This two-cell block is the shank of a pointer that spins in front of a toy roulette. The datum is the pointer's axis; x runs to the tip.

1. A coupler's stud, 6.3 mm long and 4.84 mm across its lands, enters from behind on the axis. It slips at 0.031 N m and must not wear the block out.
2. The pointer's head, 1 g with its centre 29 mm out, has a socket 4.8 mm across and 5 mm deep that meets the shank at x = 24.
3. Speed: 260 rpm, either way.
4. It belongs to a 16 mm building grid, 8 mm thick. Other models plug sockets onto both long edges at x = 0 and 16, a stud into the end at x = -8, and studs into the face.
5. 20,000 a year.

The pull on the head is tiny: 0.001 kg x 27² x 0.029 m = 0.02 N, against at least 6 N of grip from one stud. Handling decides the shape, so the block is ABS, injection-moulded with side cores.

It measures 32 x 16 x 8 mm, with through holes at both cells and a pair between them, 7 mm apart. The hole on the axis is 4.8 mm and parallel for 5.8 mm about its middle, so the coupler's stud bears over a length rather than on an edge as it slips.

Five hollow studs stand on the edges: two on each long side and one at the tip end, which carries the head. The opposite end has a socket 4.2 mm deep. Three-cornered pockets from both faces thin the body and stop at a 1.4 mm web in the middle.

The model, in build123d:

```python
"""Double block. The origin is the middle of the block, so the pointer's axis is at x = -8 here."""

import math
from build123d import *

CELL = 16  # grid pitch, and the width of every block
FLAT = 8  # thickness of the flat blocks
HOLE = 4.8  # every hole and socket
GRIP = 0.04  # interference across the two lands of a stud
STUD_LAND, STUD_EASE = 15, 0.08  # degrees that a land spans; depth of the easing between the lands
STUD_L = 4
STUD_BORE = 2.8
SOCKET_L = 4.2
LEAD = 0.3  # lead-in chamfer of studs and holes
EDGE = 0.25  # broken edge of a block
CORNER = 0.5
DRAFT = 1
SLOPE = math.tan(math.radians(DRAFT))
SEAT = 2.9  # length of a gripping face that runs along the mould's pull
PAIR = 7  # the two holes between neighbouring cells
WINDOW_OUT = 6.2  # from a cell's middle to the outer wall
WINDOW_IN = 4.6  # from a cell's middle to the wall of the paired holes
WINDOW_R = 0.3
DIAMOND = 6.8  # half diagonal of the diamond round a main hole
WEB = 1.4
ARM, BEND = 24, 55  # bent beam
TRIANGLE_H = CELL * math.sin(math.radians(60))
UP = (Align.CENTER, Align.CENTER, Align.MIN)
DOWN = (Align.CENTER, Align.CENTER, Align.MAX)


def drafted(outline, root, tip, mode=Mode.ADD, draft=DRAFT):
    """Extrudes the outline from height root to height tip, narrowing toward the tip."""
    bodies = [Solid.extrude(face, (0, 0, abs(tip - root))) for face in outline.faces()]
    bodies = [body.draft(body.faces().sort_by(Axis.Z)[1:-1], Plane.XY, draft) for body in bodies]
    add([(body if tip > root else body.mirror(Plane.XY)).moved(Pos(0, 0, root)) for body in bodies], mode=mode)


def turned(profile):
    """A round body about z from its (radius, height) profile."""
    with BuildPart(mode=Mode.PRIVATE) as body:
        with BuildSketch(Plane.XZ):
            Polygon(*profile, align=None)
        revolve(axis=Axis.Z)
    return body.part


def pads(length, width, places=((0, 0),), radius=0):
    with BuildSketch(mode=Mode.PRIVATE) as outline:
        with Locations(*places):
            RectangleRounded(length, width, radius) if radius else Rectangle(length, width)
    return outline.sketch


def hole_tool(diameter, depth, seat=SEAT):
    """A hole from z = 0 downward: a lead-in, a parallel seat."""
    r, knee = diameter / 2, LEAD + seat
    floor = [(r - (depth - knee) * SLOPE, -depth), (r, -knee)] if depth > knee + 0.5 else [(r, -depth)]
    return turned([(0, -depth), *floor, (r, -LEAD), (r + LEAD + 0.1, 0.1), (0, 0.1)])


STUD_R = (HOLE + GRIP) / 2


def solid_stud(length, seat):
    """Parallel for the length of its seat and tapered beyond. Two flatter arcs ease it, so that only a land at each end of x keeps the full diameter."""
    waist, edge = STUD_R - STUD_EASE, STUD_R * math.sin(math.radians(STUD_LAND / 2))
    shift = (STUD_R ** 2 - waist ** 2) / (2 * (waist - edge))
    skin = lambda r: turned([(0, -0.2), (r, -0.2), (r, seat), (r - 0.04, length - LEAD), (r - LEAD, length), (0, length)])
    with BuildPart(mode=Mode.PRIVATE) as stud:
        add(skin(STUD_R))
        for side in (-1, 1):
            add(Pos(0, side * shift) * Rot(0, 0, side * 90) * skin(waist + shift), mode=Mode.INTERSECT)
    return stud.part


def hollow_stud(length):
    with BuildPart(mode=Mode.PRIVATE) as stud:
        add(solid_stud(length, length - STUD_L + SEAT))
        Cone(STUD_BORE / 2 - length * SLOPE, STUD_BORE / 2, length, align=UP, mode=Mode.SUBTRACT)
    return stud.part


def slanted_stud(slant):
    """Its hollow is a cone, wide enough for a side core that draws at that angle to the stud"""
    tip = 0.3
    with BuildPart(mode=Mode.PRIVATE) as stud:
        add(solid_stud(STUD_L, SEAT))
        with Locations((0, 0, STUD_L)):
            Cone(tip, STUD_BORE / 2, (STUD_BORE / 2 - tip) / math.tan(math.radians(slant + DRAFT)), align=DOWN, mode=Mode.SUBTRACT)
    return stud.part


STUD = hollow_stud(STUD_L)
SLANTED = {"bent": 90 - BEND, "triangle": 30}  # degrees between these blocks' edge studs and their side cores
FLAT_HOLE = turned([(0, -FLAT / 2), (HOLE / 2, -FLAT / 2), (HOLE / 2, SEAT - FLAT / 2), (HOLE / 2 + 0.06, -EDGE), (HOLE / 2 + LEAD + 0.1, 0.1), (0, 0.1)])  # half of a flat block's hole
SOCKET = hole_tool(HOLE, SOCKET_L, SOCKET_L)


def facing(x, y, angle, z=0):
    """A place on a block's edge; its z points out of the block, at that angle from x."""
    return Location(Plane((x, y, z), x_dir=(0, 0, 1), z_dir=(math.cos(math.radians(angle)), math.sin(math.radians(angle)), 0)))


def cells(count):
    return [(k - (count - 1) / 2) * CELL for k in range(count)]


def pairs(count):
    return [(x, side * PAIR / 2) for x in cells(count - 1) for side in (-1, 1)]


def edge_row(count, side):
    return [facing(x, side * CELL / 2, side * 90) for x in cells(count)]


def end(count, side):
    return [facing(side * count * CELL / 2, 0, 90 - side * 90)]


BENT_TIP = (ARM + ARM * math.cos(math.radians(BEND)), ARM * math.sin(math.radians(BEND)))
EDGES = {
    "four studs": (edge_row(3, 1) + end(3, 1), edge_row(3, -1) + end(3, -1)),
    "seven studs": (edge_row(3, 1) + edge_row(3, -1) + end(3, 1), end(3, -1)),
    "six studs": (edge_row(3, 1), edge_row(3, -1) + end(3, 1) + end(3, -1)),
    "eight studs": (edge_row(3, 1) + end(3, 1) + end(3, -1), edge_row(3, -1)),
    "double": (edge_row(2, 1) + edge_row(2, -1) + end(2, 1), end(2, -1)),
    "single": ([], edge_row(1, 1) + edge_row(1, -1) + end(1, 1) + end(1, -1)),
    "bent": ([facing(*BENT_TIP, BEND)], [facing(0, 0, 180)]),
    "triangle": ([facing(side * CELL / 4, TRIANGLE_H / 2, 90 - side * 60) for side in (-1, 1)], [facing(0, 0, -90)]),
}


def half_block(part, outline, height):
    """The upper half of a block's body, drafted from the parting plane, its edge broken."""
    drafted(outline, 0, height / 2)
    chamfer(part.edges().group_by(Axis.Z)[-1], EDGE)


def face_holes(places, height):
    with Locations(*[(x, y, height / 2) for x, y in places]):
        add(FLAT_HOLE if height <= FLAT else hole_tool(HOLE, height / 2), mode=Mode.SUBTRACT)


def edge_fittings(kind, socket=SOCKET):
    studs, sockets = EDGES[kind]
    if studs:
        with Locations(*studs):
            add(slanted_stud(SLANTED[kind]) if kind in SLANTED else STUD)
    with Locations(*sockets):
        add(socket, mode=Mode.SUBTRACT)


def diamond_windows(count):
    """Four three-cornered windows round each main hole."""
    with BuildSketch(mode=Mode.PRIVATE) as windows:
        for x in cells(count):
            for way in (-1, 1):
                reach = WINDOW_OUT if way * x == cells(count)[-1] else WINDOW_IN
                corners = [(DIAMOND - WINDOW_OUT, WINDOW_OUT), (reach, DIAMOND - reach), (reach, WINDOW_OUT)]
                for side in (-1, 1):
                    Polygon(*[(x + way * u, side * v) for u, v in corners[::way * side]], align=None)
        fillet(windows.vertices(), WINDOW_R)
    return windows.sketch


with BuildPart() as block:
    half_block(block, pads(2 * CELL, CELL, radius=CORNER), FLAT)
    drafted(diamond_windows(2), FLAT / 2, WEB / 2, Mode.SUBTRACT)
    face_holes([(x, 0) for x in cells(2)] + pairs(2), FLAT)
    mirror(about=Plane.XY)
    edge_fittings("double")

result = block.part
```
